Joins a robot arm's shoulder upright to its turntable plate, and stops the arm's forward travel. Datum: the plate's top, under the shoulder's centre; x along the shoulder axis, y backward, mm.
- Plate: M5 threads at (-46, ±39), (-8, -25) and (-8, 5); 5 mm dowels at (-46, ±30).
- Upright: 25 thick, from x -39 to -14, 94 wide, standing 13.5 above the plate. In its lower edge, on x -26.5: M6 threads at y ±26 and ±39, 5 mm dowels at y ±8.
- Shoulder axis: 65 above the plate. The arm turns beside the upright, from x -11 outward.
- The arm's buffer, centred on x -5.5, is 55 along the arm and 37.5 in front of its centreline. It must land square at 109.5° from upright.
- Cable clip: M4 in the side at x -2, y 27.5, height 5.
- Shoulder torque 70 N m peak. 300 a year.

The upright stands 13.5 mm above the plate, so that is the foot's thickness. The block is 51 x 94 mm, milled from 6061-T6.

Four M6 screws go up into the upright from below, with their heads sunk 6.5 mm so the foot still lies flat. If one outer screw takes the whole 70 N m, it sees 70,000 / 78 = 900 N, far below what an M6 holds. The foot then goes down as one piece with the upright.

Beside the upright the foot steps down to 10 mm, where two of the plate screws sit. At the front it stays high to meet the buffer. With the arm at 109.5° the buffer's face tilts by 19.5°, so the foot is milled to that slope. A flat top would catch the buffer on its edge.

Each dowel pair has one hole and one slot in this part.

CAD program (OpenSCAD, mm):

```openscad
// Shoulder foot.

$fn = 96;
eps = 0.01;

SHOULDER_Z = 167;
SHOULDER_AHEAD = 22;
M4_PITCH = 0.7;
M5_CLEAR = 5.5;
M6_CLEAR = 6.6;
M5_COUNTERBORE = 9.5;
M6_COUNTERBORE = 10.5;
PIN_LEAD = 0.3;
REAM_STOCK = 0.2;
REAM_ROOM = 0.6;
CLIP_THREAD = 7;
DOWEL = 5;
DOWEL_L = 10;
SLOT_PLAY = 2;
DOWEL_DEEP = DOWEL_L / 2 + 0.5;

function pair(x, y) = [[x, -y], [x, y]];

TABLE_TOP = 92;
PLATE_T = 10;
PLATE_TOP = TABLE_TOP + PLATE_T;
UPRIGHT_X = -39;
UPRIGHT_T = 25;
UPRIGHT_W = 94;
FOOT_LEFT = -53;
FOOT_RIGHT = -2;
FOOT_T = 13.5;
STEP_T = 10;
FOOT_C = 3;
// ahead of its end the step slopes, square to the arm's front buffer
FRONT_STOP_ANGLE = 109.5;
STEP_END = -31;
STEP_R = 6;
UPRIGHT_MID = UPRIGHT_X + UPRIGHT_T / 2;
// from the shoulder's plumb line
FOOT_SCREWS = pair(-46, 39);
STEP_SCREWS = [[-8, -25], [-8, 5]];
FOOT_DOWELS = pair(-46, 30);
FOOT_GRIP = 8;
STEP_GRIP = 4.5;
UPRIGHT_GRIP = 7;
UPRIGHT_SCREWS = [-39, -26, 26, 39];
UPRIGHT_DOWELS = [-8, 8];
ARM_W = 60;
BUFFER_H = 7.5;
CLIP_REACH = 8;
HARNESS = 15;
HARNESS_Y = 21;
FOOT_CLIP = [HARNESS_Y + SHOULDER_AHEAD - HARNESS / 2 - CLIP_REACH, STEP_T / 2];

FOOT_UPRIGHT_SCREWS = [for (y = UPRIGHT_SCREWS) [UPRIGHT_MID, y]];
FOOT_UPRIGHT_DOWELS = [for (y = UPRIGHT_DOWELS) [UPRIGHT_MID, y]];

riser = UPRIGHT_X + UPRIGHT_T;
front = -UPRIGHT_W / 2;

// The slope on which the arm's front buffer lands square.
function ramp_height(y) =
    SHOULDER_Z - PLATE_TOP
    - (ARM_W / 2 + BUFFER_H + cos(FRONT_STOP_ANGLE) * y) / sin(FRONT_STOP_ANGLE);

// Holes go down from z = 0.
module drilled(d, depth) {
    translate([0, 0, -depth])
        cylinder(d = d, h = depth + eps);
}

module countersunk(d, size) {
    translate([0, 0, -size])
        cylinder(r1 = d / 2, r2 = d / 2 + size + eps, h = size + eps);
}

module tapped(m, pitch, depth) {
    drilled(m, depth);
    drilled(m - pitch, depth + 2 * pitch);
}

module reamed(d, depth) {
    drilled(d, depth);
    drilled(d - REAM_STOCK, depth + REAM_ROOM);
    countersunk(d, PIN_LEAD);
}

module slotted(play) {
    hull()
        for (y = [-play / 2, play / 2])
            translate([0, y, 0])
                children();
}

// The second of two dowels, or a pin beside a pilot, only clocks its piece.
module dowel_slot(d, depth, play = SLOT_PLAY) {
    slotted(play) drilled(d, depth);
    slotted(play) countersunk(d, PIN_LEAD);
}

// For the free ends of two dowels, in an upper or lower face.
module hole_and_slot(spots, d, depth) {
    translate(spots[0]) reamed(d, depth);
    translate(spots[1]) dowel_slot(d, depth);
}

module counterbored(spots, clear, bore, thick, grip) {
    for (spot = spots)
        translate(spot) {
            drilled(clear, thick + eps);
            drilled(bore, thick - grip);
        }
}

module foot_outline() {
    polygon([
        [FOOT_LEFT + FOOT_C, front],
        [FOOT_RIGHT, front],
        [FOOT_RIGHT, -front],
        [FOOT_LEFT + FOOT_C, -front],
        [FOOT_LEFT, -front - FOOT_C],
        [FOOT_LEFT, front + FOOT_C]
    ]);
}

module step() {
    translate([riser, STEP_END, STEP_T])
        linear_extrude(FOOT_T)
            offset(r = STEP_R) offset(delta = -STEP_R)
                square([UPRIGHT_T, UPRIGHT_W]);
}

module ramp() {
    translate([riser, 0, 0])
        rotate([90, 0, 90])
            linear_extrude(UPRIGHT_T)
                polygon([
                    [front - eps, ramp_height(front - eps)],
                    [0, ramp_height(0)],
                    [front - eps, ramp_height(0)]
                ]);
}

module foot() {
    difference() {
        linear_extrude(FOOT_T) foot_outline();
        step();
        ramp();

        // upper faces
        translate([0, 0, FOOT_T]) {
            counterbored(FOOT_SCREWS, M5_CLEAR, M5_COUNTERBORE, FOOT_T, FOOT_GRIP);
            hole_and_slot(FOOT_UPRIGHT_DOWELS, DOWEL, DOWEL_DEEP);
        }
        translate([0, 0, STEP_T])
            counterbored(STEP_SCREWS, M5_CLEAR, M5_COUNTERBORE, STEP_T, STEP_GRIP);

        // underside
        mirror([0, 0, 1]) {
            counterbored(FOOT_UPRIGHT_SCREWS, M6_CLEAR, M6_COUNTERBORE, FOOT_T, UPRIGHT_GRIP);
            hole_and_slot(FOOT_DOWELS, DOWEL, DOWEL_DEEP);
        }

        // harness clip
        translate([FOOT_RIGHT, FOOT_CLIP[0], FOOT_CLIP[1]])
            rotate([0, 90, 0])
                tapped(4, M4_PITCH, CLIP_THREAD);
    }
}

foot();
```
